This wheel takes the drive from a low pinion up to its own pinion, which sits on top of a fixed post. Heights are from the deck that the post stands on.
- Driving pinion: 13 teeth, module 0.3, 20 degrees, shift +0.7, axis 9.3 away, teeth from 1.3 to 3.2.
- On that same axis, a wheel 14.05 across ends at 1.3, and a pinion 6.36 across starts at 3.4.
- Post: 6.4 across, 6.4 high, on this wheel's axis.
- Own pinion: 11 teeth, module 0.3, 25 degrees, shift +0.5, with teeth shortened to 3.7 across from 6.6 to 8.6. It enters from above.
- A further wheel passes over at 8.9. The nearest wall is 7.6 from the axis.
- Ratio 49:13. Torque 0.29 N m at stall; 1,135 rpm.
- 3,000 a year, in grease.

The teeth are at the bottom and the pinion at the top, with a fixed post between, so the wheel becomes a bell.

Its rim has 49 teeth, shifted 0.7 inward to match the pinion, and is 14.88 across, 0.16 from the wall. The neighbours leave 2.1 of height there. With 0.3 clear above and below, the face is 1.5. It carries 0.29 / 0.00735 = 39 N.

The bell is 8.8 across and bored 7, which clears the post by 0.3 all round. It is 7 high, with 5 of that hollow. The top 2 hold a toothed hole that matches the pinion's shortened teeth: 0.01 tight on their tips, line to line on the flanks, clear at the roots. The teeth carry the torque, and the press only keeps the two together. A countersink starts the pinion.

The material is 420 stainless, turned, broached and hobbed while soft, then hardened to 54 HRC against wear.

The part in FreeCAD (millimetres):

```python
"""Second wheel. z = 0 is the underside of its teeth, 1.6 above the deck; DECK_Z, HOOD_Z and ROOF_Z count from the base of the case."""

import math
import FreeCAD as App
import Part
from FreeCAD import Vector

EDGE_CHAMFER = 0.3
DECK_Z = 26
ROOF_Z = 38.4
HOOD_Z = 32.4
STAGES = [(0.3, 7, 46, 0.6), (0.3, 13, 49, 0.7), (0.3, 11, 51, 0.5), (0.4, 13, 43, 0.6)]
PINION_ADDENDA, WHEEL_ADDENDA = (0.8, 0.9, 0.85, 0.85), (1.02, 1, 1, 0.95)  # modules
PRESSURE_ANGLES, BACKLASHES = (20, 20, 25, 25), (0.015, 0.015, 0.015, 0.01)  # degrees; mm a gear


def gear(stage, teeth, shift, addendum):
    """The sizes that a hob is set to, with the tip and root diameters."""
    module = STAGES[stage][0]
    return {"module": module, "teeth": teeth, "shift": shift, "pressure_angle": PRESSURE_ANGLES[stage], "backlash": BACKLASHES[stage],
            "tip": module * (teeth + 2 * (addendum + shift)), "root": module * (teeth + 2 * (shift - 1.25))}


SECOND_PINION = gear(2, STAGES[2][1], STAGES[2][3], PINION_ADDENDA[2])
SECOND_WHEEL = gear(1, STAGES[1][2], -STAGES[1][3], WHEEL_ADDENDA[1])
LIGHT_PRESS = 0.01
BREAK = 0.1
END_FLOAT = 0.2
GEAR_GAP = 0.3
BUSH_PROUD = 0.2
FIRST_FACE = 1
SECOND_FACE, SECOND_STUB_D, SECOND_PILOT_D = 1.5, 3.7, 3.15
BELL_D, BELL_BORE = 8.8, 7
THIRD_FACE = 3
FIRST_Z = DECK_Z + GEAR_GAP
SECOND_Z = FIRST_Z + FIRST_FACE + GEAR_GAP
THIRD_Z = SECOND_Z + SECOND_FACE + GEAR_GAP
TOP_BUSH_Z = ROOF_Z - BUSH_PROUD
GEAR_TOP = TOP_BUSH_Z - END_FLOAT
THIRD_L, THIRD_STUB_L = GEAR_TOP - THIRD_Z, THIRD_FACE + BREAK
OUTPUT_FACE = THIRD_L - THIRD_STUB_L - GEAR_GAP
SECOND_PINION_Z = HOOD_Z + BUSH_PROUD
SECOND_STUB_L = THIRD_Z + OUTPUT_FACE - SECOND_PINION_Z
BELL_DEPTH = SECOND_PINION_Z - SECOND_Z
BELL_H = BELL_DEPTH + SECOND_STUB_L


def polar(r, angle):
    return Vector(r * math.cos(angle), r * math.sin(angle), 0)


def prism(face, low, high):
    return face.translated(Vector(0, 0, low)).extrude(Vector(0, 0, high - low))


def countersink(d, z):
    """A 90 degree cone that points down, d across in the face at z."""
    return Part.makeCone(0, d / 2, d / 2, Vector(0, 0, z - d / 2))


def tooth_flank(g, tip):
    """Radius and half angle of an involute tooth, from where the hob's fillet ends to the diameter tip."""
    m, z, alpha = g["module"], g["teeth"], math.radians(g["pressure_angle"])
    base = m * z / 2 * math.cos(alpha)
    half = (m * (math.pi / 2 + 2 * g["shift"] * math.tan(alpha)) - g["backlash"]) / (m * z) + math.tan(alpha) - alpha
    start = math.hypot(base, m * z / 2 * math.sin(alpha) - m * (1 - g["shift"]) / math.sin(alpha))
    radii = [start + (tip / 2 - start) * f for f in (0, 0.4, 1)]
    return [(r, half - math.tan(math.acos(base / r)) + math.acos(base / r)) for r in radii]


def teeth_outline(g, tip=None):
    """All teeth of a gear, the first along x; a smaller tip shortens them."""
    tip, pitch = tip or g["tip"], 2 * math.pi / g["teeth"]
    flank = tooth_flank(g, tip)
    (foot_r, foot), (_, top) = flank[0], flank[-1]
    edges = []
    for k in range(g["teeth"]):
        at = k * pitch
        for points in (
            [polar(r, at - a) for r, a in flank],
            [polar(tip / 2, at + a) for a in (-top, 0, top)],
            [polar(r, at + a) for r, a in reversed(flank)],
            [polar(foot_r, at + foot), polar(g["root"] / 2, at + pitch / 2), polar(foot_r, at + pitch - foot)],
        ):
            edges.append(Part.Arc(*points).toShape())
    return Part.Face(Part.Wire(edges))


def stub_hole(g, stub_d, pilot_d, low, high):
    """The toothed hole of a wheel: tight on the stub's tips, line to line on its flanks, clear of its roots."""
    teeth = prism(teeth_outline(g, stub_d - LIGHT_PRESS), low, high)
    pilot = Part.makeCylinder(pilot_d / 2, high - low, Vector(0, 0, low))
    return teeth.fuse(pilot).removeSplitter()


wheel = prism(teeth_outline(SECOND_WHEEL), 0, SECOND_FACE)
wheel = wheel.fuse(Part.makeCylinder(BELL_D / 2, BELL_H)).removeSplitter()
wheel = wheel.cut(Part.makeCylinder(BELL_BORE / 2, BELL_DEPTH))
bell_rim = [e for e in wheel.Edges if abs(e.CenterOfMass.z - BELL_H) < 1e-3]
wheel = wheel.makeChamfer(EDGE_CHAMFER, bell_rim)
wheel = wheel.cut(stub_hole(SECOND_PINION, SECOND_STUB_D, SECOND_PILOT_D, BELL_DEPTH, BELL_H))
wheel = wheel.cut(countersink(SECOND_STUB_D + BREAK, BELL_H))

result = wheel.removeSplitter()
Part.show(result)
```
